- Function: shades a range sensor that looks out through a window in a sumo robot's steel scoop, and closes the window's top and sides.
- Datum: centre of the window's upper end, on the scoop's face. The face falls forward at 34°; the scoop is 1.5 mm thick.
- Window: 39.3 mm wide. Its floor is a level steel tongue, 36.7 mm wide, 7 mm below the datum.
- Sensor: looks level and forward through two 6 mm lenses at x = ±10, centred 4.1 mm below the datum and 8.7 mm behind it. Their view must stay open.
- Load: a rival may push on it with 6 N.
- Build quantity: a single piece a year.

Soft solder joins steel to steel without screws in the sensor's view, so this is 1 mm DC01, laser-cut and folded down at both sides.

It is 39 mm wide, 0.15 mm clear of the window on each side, which is a good solder gap. The underside of its roof lies 1 mm below the datum, just above the lenses. The cheeks are 7 mm high and reach through the window down to the level of its floor, leaving an opening 37 mm wide and 6 mm high.

The roof runs 11 mm forward. The cheeks' front edges stand square to the scoop.

Below its bend, each cheek meets the scoop's 1.5 mm edge over about 8 mm. A 6 N push spread over both, 24 mm², is 0.25 MPa. A level push on the roof's front edge acts about 4 mm above the seams' middle, and these 24 N mm add about 0.7 MPa at the seams' ends. That makes about 1 MPa, which soft solder carries easily in a short push.

The model, in FreeCAD:

```python
"""Hood. A visor with two cheeks that reach through the scoop's window; the origin is on its top rear edge."""

from math import radians, tan

import FreeCAD as App
import Part
from FreeCAD import Vector

SHEET = 1
BEND_R = 1
SLOPE = 34
HOOD_W = 39
HOOD_L = 11
HOOD_H = 7
HOOD_RAKE = (HOOD_H - BEND_R - SHEET) * tan(radians(SLOPE))  # the cheeks' front edges stand square to the scoop


def rounded_block(inset):
    width = HOOD_W - 2 * inset
    block = Part.makeBox(width, HOOD_L, 2 * HOOD_H, Vector(-width / 2, -HOOD_L, -inset - 2 * HOOD_H))
    top_edges = [
        e for e in block.Edges
        if abs(e.CenterOfMass.z + inset) < 1e-6 and abs(abs(e.CenterOfMass.x) - width / 2) < 1e-6
    ]
    return block.makeFillet(BEND_R + SHEET - inset, top_edges)


hood = rounded_block(0).cut(rounded_block(SHEET))

side = [(0, 0), (-HOOD_L, 0), (-HOOD_L, -BEND_R - SHEET), (HOOD_RAKE - HOOD_L, -HOOD_H), (0, -HOOD_H), (0, 0)]
outline = Part.makePolygon([Vector(-HOOD_W, y, z) for y, z in side])
hood = hood.common(Part.Face(outline).extrude(Vector(2 * HOOD_W, 0, 0)))

result = hood.removeSplitter()
Part.show(result)
```
